Each drive wheel of a floor robot hangs on an arm that swings a few degrees up and down, and this part is the fixed axle that the arm swings on. It is carried by a 4 mm steel side wall with a 26.2 mm hole. Outside the wall run two plain plastic bushes of 20 mm bore, which with their flanges take up 36.5 mm. A 30 mm washer and an M8 screw hold them on at the end. At worst the wheel carries 740 N, 80 mm out from the wall's outer face. The place is dusty but dry, the motion is slow, and 600 are needed a year.

A 4 mm wall can't hold a cantilevered pin by its hole alone, so the axle is turned in one piece with a 40 × 8 mm flange that is welded to the wall's inner face. The weld stays away from the running surface. A 26 mm spigot, as long as the wall is thick, centres the part.

The journal is 19.97 mm, for 0.03 mm of play in the bushes, and 37 mm long. That leaves the 36.5 mm of bushes 0.5 mm free when the washer is tight. At the root the load gives 740 × 80 = 59 N·m, and 59,000 / 785 mm³ = 75 MPa, about a third of S235's yield. The M8 thread is 18 mm deep and its drill ends 23 mm from the tip, so the root is solid. Bright bar suits the turning. The journal is masked when the frame is powder-coated.

The part in CadQuery (millimetres):

```python
"""Swing boss. The swing arm's stub axle, with a wide flange that is welded to the inside of the wall.

The wall's inner face is at z = 0 and its outer face at z = -4; the axle points to -z."""

import cadquery as cq

SPIGOT_L = 4
STUB_FLANGE, STUB_SPIGOT_D, STUB_D, STUB_L, STUB_TAP = (40, 8), 26, 20, 37, 18
PITCH = {3: 0.5, 4: 0.7, 5: 0.8, 6: 1, 8: 1.25, 10: 1.5, 12: 1.5, 16: 2, 18: 1, 22: 1.5}
RUNNING_PLAY = 0.03


def tapped(body, thread, depth):
    """A blind thread up from the tip, with the tap drill four pitches deeper."""
    drill = round(thread - PITCH[thread], 1)
    return (
        body.faces("<Z").workplane().hole(thread, depth)
        .faces("<Z").workplane().hole(drill, depth + 4 * PITCH[thread])
    )


stub = (
    cq.Workplane("XY")
    .circle(STUB_FLANGE[0] / 2).extrude(STUB_FLANGE[1])
    .faces("<Z").workplane().circle(STUB_SPIGOT_D / 2).extrude(SPIGOT_L)
    .faces("<Z").workplane().circle((STUB_D - RUNNING_PLAY) / 2).extrude(STUB_L)
    .faces("<Z or >Z").edges().chamfer(0.5)
)

result = tapped(stub, 8, STUB_TAP)
```
